- A steel stop pin of Ø22 stands in a slotted plate. A turning lug pushes it over to either side, and is then stopped by it. This part must bring the pin upright again once the lug moves back, and keep dirt out of the slot.
- Datum: the plate's top face, at the pin's axis.
- The pin pivots 43 below the datum, tilts 15° either way along the slot, and stands 79 above the datum.
- Slot: 24 x 50. The plate is 50 wide.
- Screw heads of Ø13 lie 48 either way along the slot.
- The lug's underside moves 61 above the datum.
- Surroundings: oil mist, coolant, 5 to 45 °C.
- Yearly need: 1,000.

Righting the pin takes a broad foot and a firm hold on the pin, in a material that stands oil. That points to NBR, moulded over a core that fills the inside.

The foot is 46 x 78. It is longest in the direction of tilt, covers the whole slot, and ends 2.5 short of the screw heads. From there the body narrows in two steps to about 32 x 42, with walls of 4. The shoulders between the steps can bend as the pin leans.

At the top a round neck grips the pin. Its bore is 20.8 on the 22 pin, so it is stretched by 1.2, over a length of 16. The neck ends 42 above the plate, 19 below the lug. All outside walls have 2 to 3° of draft.

How quickly the boot rights the pin, and how many knocks it lasts, is still to be tested.

CAD program (CadQuery, mm):

```python
"""Stop boot. Stepped oblong rubber boot; it grips the stop pin and, standing on the plate, keeps it upright."""

import cadquery as cq

STOP_D = 22


def slab(size, r, start, end, draft=0, edge=0, grow=0):
    """An oblong's outline from height start to end, narrowing by draft, its far edge rounded."""
    outline = cq.Sketch().rect(size[0] + 2 * grow, size[1] + 2 * grow).vertices().fillet(r + grow)
    return (
        cq.Workplane("XY", origin=(0, 0, start))
        .placeSketch(outline)
        .extrude(end - start, taper=draft)
        .faces(">Z")
        .edges()
        .fillet(edge)
    )


BOOT_STEPS, BOOT_WALL, BOOT_GRIP = [((46, 78), 12, 10), ((40, 62), 13, 22), ((34, 44), 14, 34)], 4, (26, 42)  # each step's size, corner and top; its neck


def boot_outside():
    body = (
        cq.Workplane("XY")
        .circle(STOP_D / 2 + 3.5)
        .extrude(BOOT_GRIP[1], taper=2)
        .faces(">Z")
        .edges()
        .fillet(1.5)
    )
    for size, r, top in BOOT_STEPS:
        body = body.union(slab(size, r, 0, top, 3, 4))
    return body


boot = boot_outside()
for size, r, top in BOOT_STEPS:
    boot = boot.cut(slab(size, r, -1, min(top - BOOT_WALL, BOOT_GRIP[0]), 3, 1, -BOOT_WALL))
boot = boot.cut(cq.Workplane("XY").circle(STOP_D / 2 - 0.6).extrude(BOOT_GRIP[1]))

result = boot
```
